Wires cross over the coil heads at the back of a small 24 V motor, very close to the painted aluminium housing. Something must lie between them, in case the paint is scratched.

Heights are from the core's rear face. The wires reach 4.1 mm, and the floor of the housing's pocket is at 4.5 mm. That floor is an octagon, 18.1 mm from axis to flat, round a hub of 26.3 mm. Floor and walls meet in a radius of 0.8 mm, at the hub as well.

At the top the pocket opens into a window, 11.5 mm wide at the floor, that runs to the motor's outer face 21 mm from the axis. A circuit board stands there with a row of soldered joints 19.6 mm from the axis, facing the housing. Those need cover too.

The part must stay put while the housing is lowered over the coils.

Only 0.4 mm is free between wires and housing, so this has to be film. I take self-adhesive polyester, 0.25 mm thick, which leaves about 0.15 mm to the wires. A steel-rule die cuts it, and the adhesive holds it in the housing during assembly.

The outline follows the pocket but stays on the flat part of the floor. The octagon measures 17.3 mm from axis to flat, just inside the point where the 0.8 mm radius begins. The round hole is 28.5 mm, which clears the radius at the hub in the same way. A larger sheet would ride up on the radii and lift toward the wires.

A tab 10 mm wide runs up into the window, to 20.5 mm from the axis. It covers the row of soldered joints at 19.6 mm and ends 0.5 mm inside the motor's outer face. The outer corners are rounded by 0.75 mm.

The model, in build123d:

```python
"""Insulating sheet.

z = 0 is the face toward the wires, 4.25 mm behind the core's rear face. z points to the floor of the pocket, y to the window.
"""

from build123d import *

POCKET_CORNER_R = 1.5
POLES = 8
FOIL_T, FOIL_APOTHEM, FOIL_HOLE, FOIL_TAB_W, FOIL_TAB_TO = 0.25, 17.3, 28.5, 10, 20.5


def octagon(apothem):
    with BuildSketch() as shape:
        RegularPolygon(apothem, POLES, major_radius=False, rotation=180 / POLES)
    return shape.sketch


def foil_outline():
    with BuildSketch() as outline:
        add(octagon(FOIL_APOTHEM))
        Rectangle(FOIL_TAB_W, FOIL_TAB_TO, align=(Align.CENTER, Align.MIN))
        fillet(outline.vertices(), POCKET_CORNER_R / 2)
    return outline.sketch


with BuildPart() as foil:
    extrude(foil_outline(), amount=FOIL_T)
    Hole(FOIL_HOLE / 2)

result = foil.part
```
